A swinging centrifuge carrier hangs between two arms, on one of these at each end. Measure from the arm's inner face, toward the carrier.

- The arm is aluminium, 23 mm thick, with a 14 mm H6 bore through it, chamfered 0.5 mm at both ends.
- The carrier's ear runs from 1.25 to 10.25 mm. It has a 16 mm slot with a round closed end, chamfered 0.5 mm on the arm's side, and a sheet wall lies behind it. The ear must be guided sideways with about 0.25 mm of play.
- Load at 4,500 rpm: 9.2 kN across the axis, in the ear. A field of about 1,900 x g also acts along the axis, out through the arm.
- The carrier turns 90 degrees and back in each run, greased.
- It must stay tight at 121 C in an autoclave, and stand washing.

Supply 1,200 a year.

This is a short, heavily loaded stub that mustn't rust, so it is 17-4PH, turned and ground.

The 15.9 mm journal is 8 mm long and stops 1.25 mm short of the wall. It bears over about 6.75 mm, at 86 MPa. It is crowned by 0.05 mm toward its root, to bear evenly as the arm bends. At the bore's mouth, 9.2 kN x 5.1 mm gives 175 MPa.

The shank is 14.035 mm, so the fit is 0.020 to 0.039 mm tight. At 121 C the aluminium outgrows it by about 0.018 mm, and a little grip remains. Near the flange the shank thins by 0.05 mm to spare the bore's mouth.

The pin weighs about 42 g and pulls outward with some 0.8 kN. A 20 mm flange on the carrier's side stops it. At 1 mm thick, it leaves the ear its 0.25 mm. Only a 16 mm land, backed by the journal, touches the arm; the rim stands 0.1 mm off.

The part in OpenSCAD (millimetres):

```openscad
// Pivot pin. z = 0 is the arm's inner face: the shank runs up into the arm, the journal down toward the carrier.

$fn = 96;

EDGE = 1;  // chamfers on outlines
BREAK = 0.5;  // and on small edges
PIN_BORE = 14;
PIN_TIGHT = 0.035;  // still tight in the autoclave
PIN_L = 22.5;
PIN_D = PIN_BORE + PIN_TIGHT;
EASE = 0.05;  // the shank thins toward the flange and spares the bore's mouth
EASE_L = 8;
FLANGE_D = 20;  // holds the pin against its outward pull, and guides the ear
FLANGE_T = 1;
FLANGE_RIM = 0.3;
FLANGE_R = 0.4;
LAND_D = 16;  // the flange meets the arm only where the journal backs it
LAND_H = 0.1;
JOURNAL_D = 15.9;  // crowned toward its root, so that it bears evenly as the arm bends
JOURNAL_L = 8;
JOURNAL_EASE = 0.05;
JOURNAL_TIP = 2;  // left straight, and gauged there

STEPS = 12;  // segments along each crowned length
eps = 0.01;

// The point at a fraction t of the height of an arc that leaves a upright and bends inward to b.
function bow(a, b, t) =
    let (dx = a[0] - b[0], dy = b[1] - a[1], r = (dx * dx + dy * dy) / (2 * dx))
    [a[0] - r + sqrt(r * r - t * t * dy * dy), a[1] + t * dy];

// Half of the pin's section: journal, flange and shank.
module pin_outline() {
    shank = PIN_D / 2;
    neck = (PIN_D - EASE) / 2;
    rim = FLANGE_D / 2;
    journal = JOURNAL_D / 2;
    root = (JOURNAL_D - JOURNAL_EASE) / 2;
    end = -FLANGE_T - JOURNAL_L;

    intersection() {
        // rounds the two inner corners, at the journal's root and the shank's neck
        offset(r = -FLANGE_R) offset(delta = FLANGE_R)
            polygon(concat(
                [for (i = [0 : STEPS]) bow([journal, end + JOURNAL_TIP], [root, -FLANGE_T], i / STEPS)],
                [[rim - EDGE, -FLANGE_T], [rim, -FLANGE_RIM], [rim, -LAND_H], [LAND_D / 2, 0]],
                [for (i = [STEPS : -1 : 0]) bow([shank, EASE_L], [neck, 0], i / STEPS)],
                [[shank, PIN_L - EDGE], [shank - BREAK, PIN_L], [0, PIN_L],
                 [0, end], [journal - BREAK, end], [journal, end + BREAK]]
            ));
        // keeps the section on its side of the axis
        translate([0, end - eps]) square([rim + eps, PIN_L - end + 2 * eps]);
    }
}

rotate_extrude() pin_outline();
```
